**Background:** In a spindle's tool clamp, a spring-loaded drawbar pulls a cone back. The cone spreads six grippers, which draw in the holder. Pushed forward, it lets them fold and knocks the holder loose.

**Requirements** (distances from the nose face, clamped)
- Turn 2.8 kN of spring pull into at least 10 kN at the holder.
- Stroke 8 mm. Over it the claws must fold by more than 2 mm.
- Grippers: 12° inner pads, 22.7 mm diameter at 7 mm behind the face. Folded, they leave a 14.3 mm passage.
- Holder: 26 mm mouth with a 30° clamping shoulder inside; inner face 10 mm ahead of the nose. Push it out by 0.5 mm, with up to 3 kN. This must be adjustable and lockable from the nose.
- Shaft: 18 H7 guide from 61 to 76.5 mm behind the face, ending in a ledge that stops the cone after 2.5 mm if no holder is in.
- Drawbar: M12x1.25, its end at 60 mm.
- Blow air passes through.
- 400 a year, for one million changes each.

One angle can't do both jobs. At 12° the cone, working through the holder's 30° shoulder, multiplies the pull about four times, an estimate still to be tested, but 8 mm of stroke would spread the grippers by only 8 × tan 12° = 1.7 mm. So a 25° part opens them first, and the 12° part, from 21.2 to 24 mm diameter, does the pulling.

Behind the flanks a 12.4 mm neck leaves the folded grippers about 1 mm of room. With the 5 mm air hole it has 101 mm², so 3 kN of knock-out gives 30 MPa.

The 17.94 mm shank slides in the shaft. Its rear face stands 2.5 mm before the ledge.

A 6 mm hexagon in the front face turns the cone on the drawbar's thread and so sets the knock-out. The thread is 24 mm deep, enough for 14 mm of drawbar and an 8 mm lock screw. The air hole lets a 4 mm key through to that screw.

The cone is turned from 16MnCr5, case-hardened against the rubbing pads, and ground.

CAD program (OpenSCAD, mm):

```openscad
// Cone. z = 0 is its front face, 2.5 mm ahead of the nose face when clamped; z runs toward the drawbar.
// Constants that end in _Z count from the nose face.

$fn = 96;
EPS = 0.01;

M12_FINE_D = 12;
M12_FINE_PITCH = 1.25;
M12_FINE_CORE = 10.8;
M12_FINE_DEPTH = 24;
DRILL_POINT = 140;
SLIDE_FIT = 0.06;
CONE_Z = -2.5;
CONE_LENGTH = 76.5;
CONE_D = 24;
CONE_NECK = 12.4;
CONE_TOP_Z = 4;
CONE_GUIDE = 18;
CONE_SHANK = 51;
CONE_CHAMFER = 0.5;
// the steep part spreads the grippers, the flat part pulls the holder in
CLAMP_ANGLE = 12;
SPREAD_ANGLE = 25;
KNEE_Z = 10.5;
KNEE_D = CONE_D - 2 * (KNEE_Z - CONE_TOP_Z) * tan(CLAMP_ANGLE);
CONE_FOOT_Z = KNEE_Z + (KNEE_D - CONE_NECK) / 2 / tan(SPREAD_ANGLE);
CONE_FLANK = [
    [CONE_D, CONE_TOP_Z - CONE_Z],
    [KNEE_D, KNEE_Z - CONE_Z],
    [CONE_NECK, CONE_FOOT_Z - CONE_Z]
];
CONE_KEY = 6;
CONE_KEY_HOLE = 8;
ROD_HOLE = 5;

module bore(d, z0, z1) {
    translate([0, 0, z0 - EPS])
        cylinder(d = d, h = z1 - z0 + 2 * EPS);
}

module hexagon(flats, h) {
    cylinder(d = flats / cos(30), h = h, $fn = 6);
}

// Revolves an outline of (diameter, z) corners.
module turned(outline) {
    rotate_extrude()
        polygon([for (p = outline) [p[0] / 2, p[1]]]);
}

// A hole that ends in a drill's point.
module drilled(d, depth) {
    turned([
        [0, -EPS],
        [d, -EPS],
        [d, depth],
        [0, depth + d / 2 / tan(DRILL_POINT / 2)]
    ]);
}

module tapped(d, pitch, core, depth) {
    drilled(core, depth + 2 * pitch);
    translate([0, 0, -EPS])
        cylinder(d = d, h = depth + EPS);
}

module cone() {
    guide_d = CONE_GUIDE - SLIDE_FIT;
    difference() {
        turned(concat(
            [[0, 0], [18, 0], [CONE_D, 3]],
            CONE_FLANK,
            [
                [CONE_NECK, CONE_SHANK - 8],
                [guide_d, CONE_SHANK],
                [guide_d, CONE_LENGTH - CONE_CHAMFER],
                [guide_d - 2 * CONE_CHAMFER, CONE_LENGTH],
                [0, CONE_LENGTH]
            ]
        ));
        translate([0, 0, CONE_LENGTH])
            mirror([0, 0, 1])
                tapped(M12_FINE_D, M12_FINE_PITCH, M12_FINE_CORE, M12_FINE_DEPTH);
        bore(ROD_HOLE, 0, CONE_LENGTH);
        drilled(CONE_KEY, CONE_KEY_HOLE);
        translate([0, 0, -EPS])
            hexagon(CONE_KEY + SLIDE_FIT, CONE_KEY + EPS);
    }
}

cone();
```
